A stacker truck has a sprung castor on each side of its drive wheel. This part holds one castor's vertical guide and takes the spring's thrust.

- Datum: the drive's steering axis; x to the rear, y to the side.
- A cross wall's face at x 188 and a side plate's face at y 392 are there to weld to. They meet in a welded corner.
- The guide is a steel tube, 45 mm outside, upright at x 70, y 269, and is welded in.
- A coil spring, 72 mm outside, sits round the guide and presses up from below with up to 1.6 kN.
- When the castor reaches its stop, the guide pushes up with about 5 kN.
- The drive sweeps a circle of 150 mm radius round the datum.
- 600 a year, for left and right sides.

The castor stands near a corner of the chassis, so a flat shelf welded along two edges is enough. It is S355, 12 thick, laser-cut and powder-coated after welding. Being flat, the same piece turned over serves the other side.

The plate reaches from x 0 to 188 and from y 226 to 392. Its inner edge lies 7 outside the spring, which therefore bears fully, and well clear of the sweeping drive.

The worst case is the castor on its stop, where guide and spring together push up with 5 + 1.6 = 6.6 kN. If the wall's seam, 151 long, took all of it: 6.6 kN x 118 mm/(151 x 12²/6) = 215 MPa, against a yield strength of 355. The second seam, along the side plate, lowers that.

The hole is 45.4, which leaves 0.2 round the guide for welding. The corner toward wall and side plate is cut off by 15, clear of the seam that joins those two.

The part in build123d (millimetres):

```python
"""Castor bracket."""

from build123d import *

CASTOR_X = 70
CASTOR_Y = 269
GUIDE_D = 45
HALF, SIDE_T = 400, 8
BULK_X, BULK_T = 188, 12
INSIDE = HALF - SIDE_T
CUT = Mode.SUBTRACT
ON_FLOOR = (Align.CENTER, Align.CENTER, Align.MIN)


def outline(points, plane=Plane.XY):
    """A closed sketch; a third number rounds that corner."""
    with BuildSketch(plane, mode=Mode.PRIVATE) as sketch:
        turn = sum(a[0] * b[1] - a[1] * b[0] for a, b in zip(points, points[1:] + points[:1]))
        Polygon(*[p[:2] for p in (points if turn > 0 else points[::-1])], align=None)
        for x, y, r in (p for p in points if len(p) == 3):
            fillet(sketch.vertices().sort_by_distance((x, y, 0))[0], r)
    return sketch.sketch


def rod(d, z0, z1, spots=((0, 0),), plane=Plane.XY, mode=Mode.ADD):
    with Locations(*[plane.location * Pos(x, y, z0) for x, y in spots]):
        Cylinder(d / 2, z1 - z0, align=ON_FLOOR, mode=mode)


def holes(d, z0, z1, spots=((0, 0),), plane=Plane.XY):
    rod(d, z0, z1, spots, plane, CUT)


with BuildPart() as bracket:
    extrude(outline([(0, 226, 20), (BULK_X, 226), (BULK_X, INSIDE - 15), (BULK_X - 15, INSIDE), (0, INSIDE)]), BULK_T)
    holes(GUIDE_D + 0.4, 0, BULK_T, [(CASTOR_X, CASTOR_Y)])

result = bracket.part
```
